All electrical units of a printer's cabinet are to be wired on the bench and then go in as one. 300 a year.

The doorway is 320 x 703 mm. Behind it, on the right wall, a fan's screws reach in to 150 mm from the middle and a switch to 152 mm. On the back wall are four M5 standoffs, 270 x 650 mm apart. Mains enters low on the left; data leaves at the top.

Units, width x height, with the spread of their two M4 fixings (diagonal where two figures stand):
- filter 44 x 60, 72 high
- top-hat rail 230 x 35, 214 wide
- 24 V supply 115 x 215, 50 x 227
- stepper drive 34 x 106, 118 high
- braking resistor 40 x 140, 152 high
- servo drive 45 x 150, 162 high
- head supply 97 x 99, 50 x 111
- lamp driver 60 x 150, 162 high

Two boards have four M3 fixings each: 100 x 90 (90 x 80) and 160 x 100 (150 x 90).

Total about 4 kg. Metal cases need an earth path, and the mains earth comes to terminal blocks whose earth foot grips the rail; the resistor sheds up to 65 W.

The doorway sets the outline: 300 x 680 mm passes through it with 10 mm or more to spare all round, and still holds every unit in a single layer. Behind the doorway its right edge, 150 mm from the middle, would just touch the fan's screws. So it goes in 5 mm to the left and is centred once it is past them.

Units follow the current upwards. Filter and top-hat rail lie at the bottom, by the mains entry. The 24 V supply, both drives and the resistor come next, then head supply, lamp driver and the small board. The large board sits at the top, near the data outlets.

The plate is 6061-T6, 4 mm thick. That gives an M4 screw one diameter of thread, so no nuts are needed behind, where nobody could reach them once it is in place. Aluminium also spreads the resistor's heat.

It stays bare: anodising insulates, and the metal cases are to have contact with the plate. The plate has its own earth from the rail, through the rail's two screws. The outline is laser-cut, and all fixings are drilled and tapped. Four 5.5 mm holes near the corners meet the standoffs.

The model, in build123d:

```python
"""Gear plate."""

from build123d import *

O, X, Y, Z = Vector(0, 0, 0), Vector(1, 0, 0), Vector(0, 1, 0), Vector(0, 0, 1)
BOTH = (-1, 1)
CUT = Mode.SUBTRACT
CLEAR = {3: 3.4, 4: 4.5, 5: 5.5, 6: 6.6, 8: 9}  # ISO 273 medium
GEAR_W = 300
GEAR_H = 680
GEAR_T = 4
GEAR_SCREWS = (270, 650)
PANEL = {
    "Mains filter": ((-112, -265), (44, 60, 30), (0, 72)),
    "DIN rail": ((30, -265), (230, 35, 7.5), (214, 0)),
    "Logic supply": ((-85, -60), (115, 215, 30), (50, 227)),
    "Stepper drive": ((3, -80), (34, 106, 75), (0, 118)),
    "Braking resistor": ((58, -80), (40, 140, 20), (0, 152)),
    "Servo drive": ((112, -80), (45, 150, 130), (0, 162)),
    "Head supply": ((-95, 135), (97, 99, 30), (50, 111)),
    "Lamp driver": ((112, 125), (60, 150, 35), (0, 162)),
}
BOARDS = {"IO board": ((18, 125), (100, 90), (90, 80)), "Main board": ((0, 265), (160, 100), (150, 90))}


def seat(at, way, across=None):
    """A place whose z points along way."""
    way = Vector(way)
    return Location(Plane(Vector(at), x_dir=across or (Z.cross(way) if abs(way.Z) < 0.99 else X), z_dir=way))


def pair(at, way, spread):
    return [Vector(at) + way * (s * spread / 2) for s in BOTH]


def four(at, u, v, spread_u, spread_v=None):
    return [q for p in pair(at, u, spread_u) for q in pair(p, v, spread_v or spread_u)]


def rods(spots, way, d, length, mode=Mode.ADD):
    with Locations(*[seat(p, way) for p in spots]):
        Cylinder(d / 2, length, align=(Align.CENTER, Align.CENTER, Align.MIN), mode=mode)


def holes(spots, way, d, depth):
    rods(spots, way, d, depth, CUT)


def slab(place, w, h, r, thick, mode=Mode.ADD):
    """A rectangle with round corners, raised from its place."""
    with BuildSketch(Plane(place)) as outline:
        RectangleRounded(w, h, r)
    extrude(outline.sketch, thick, mode=mode)


def panel_holes(name):
    u, v = PANEL[name][2]
    return [Vector(s * u / 2, s * v / 2) for s in BOTH]


with BuildPart() as p:
    slab(Pos(Z * -GEAR_T), GEAR_W, GEAR_H, 5, GEAR_T)
    holes(four(O, X, Y, *GEAR_SCREWS), -Z, CLEAR[5], GEAR_T)
    holes([Vector(PANEL[name][0]) + h for name in PANEL for h in panel_holes(name)], -Z, 4, GEAR_T)
    holes([h for at, _, spread in BOARDS.values() for h in four(at, X, Y, *spread)], -Z, 3, GEAR_T)

result = p.part
```
